In the grease-packed drive of a paint pump, this wheel takes the motor's 6,000 turns a minute down to about 700 at the crankshaft, with two torque peaks a turn, the higher one 17 Nm. Measured along the crankshaft from its shoulder, the seat is 14.02 mm in diameter and carries a 5 × 5 × 10 mm key centred at 7.5 mm, whose top is 9 mm from the axis; the hardened motor pinion (module 1, 10 teeth, 20°, profile shift +0.45) spans 3.5 to 15.5 mm on a parallel axis 48 mm away. The housing leaves a diameter of 40 mm up to 3 mm from the shoulder and 89 mm from there to 16 mm, and 3,000 wheels are needed a year.

A centre distance of 48 mm at module 1 means 96 teeth in all, so the wheel has 86 and the ratio is 8.6. The pinion's +0.45 shift is balanced by −0.45 here, which keeps the centre distance standard and brings the tip diameter to 87.1 mm, just under 1 mm clear of the housing all round.

The peak tooth load is 17 Nm / 43 mm = 395 N. On a 10 mm face, with a form factor of about 0.4, that is roughly 100 MPa at the root, which is light for case-hardened 16MnCr5. The hard case is there for wear against the hardened pinion.

The teeth run from 4 to 14 mm, inside the pinion's length at both ends. A 28 mm hub, 4 mm long, reaches back to the shoulder and holds the teeth clear of the housing's step. The teeth are cut 0.1 mm thin for backlash.

The blank is turned, the keyway broached right through, the teeth hobbed and the wheel then hardened. Hardening can move the bore by as much as the 0.02 mm of its fit, so the bore is turned 0.2 mm small and ground to 14 mm last, centred on the teeth. The 14 mm bore grips the shaft by 0.02 mm, and the key carries the torque.

CAD program (FreeCAD, mm):

```python
"""Gear."""

import math

import FreeCAD as App
import Part
from FreeCAD import Vector

MODULE = 1
GEAR_TEETH = 86
SHIFT = 0.45
BACKLASH = 0.1
GEAR_BORE = 14
GEAR_HUB = 4
GEAR_FACE = 10
KEY_W = 5
KEYWAY_TO = 9.3


def spline(points):
    curve = Part.BSplineCurve()
    curve.interpolate(points)
    return curve.toShape()


def teeth(count, shift, thinner=0):
    """The outline of a 20 degree involute spur gear, with a tooth on +x."""
    pitch, angle = MODULE * count / 2, math.radians(20)
    base, root, tip = pitch * math.cos(angle), pitch + MODULE * (shift - 1.25), pitch + MODULE * (shift + 1)
    involute = lambda a: math.tan(a) - a
    half = lambda r: (MODULE * (math.pi / 2 + 2 * shift * math.tan(angle)) - thinner) / (2 * pitch) + involute(angle) - involute(math.acos(min(base / r, 1)))
    radii = [root + (tip - root) * k / 4 for k in range(5)]

    def flank(k, way):
        angles = [2 * math.pi * k / count + way * half(r) for r in radii]
        return [Vector(r * math.cos(a), r * math.sin(a), GEAR_HUB) for r, a in zip(radii, angles)]

    outline = []
    for k in range(count):
        rise, fall = flank(k, -1), flank(k, 1)
        outline += [
            spline(rise),
            Part.makeLine(rise[-1], fall[-1]),
            spline(fall[::-1]),
            Part.makeLine(fall[0], flank((k + 1) % count, -1)[0]),
        ]
    return Part.Wire(outline)


hub = Part.makeCylinder(28 / 2, GEAR_HUB)
hub = hub.makeChamfer(0.5, [e for e in hub.Edges if e.CenterOfMass.z < 0.01])

gear = hub.fuse(Part.Face(teeth(GEAR_TEETH, -SHIFT, BACKLASH)).extrude(Vector(0, 0, GEAR_FACE)))
gear = gear.cut(Part.makeCylinder(GEAR_BORE / 2, GEAR_HUB + GEAR_FACE))
bore_edges = [
    e for e in gear.Edges
    if isinstance(e.Curve, Part.Circle) and abs(e.Curve.Radius - GEAR_BORE / 2) < 0.01
]
gear = gear.makeChamfer(0.6, bore_edges)

keyway = Part.makeBox(KEYWAY_TO, KEY_W, GEAR_HUB + GEAR_FACE, Vector(0, -KEY_W / 2, 0))

result = gear.cut(keyway)
Part.show(result)
```
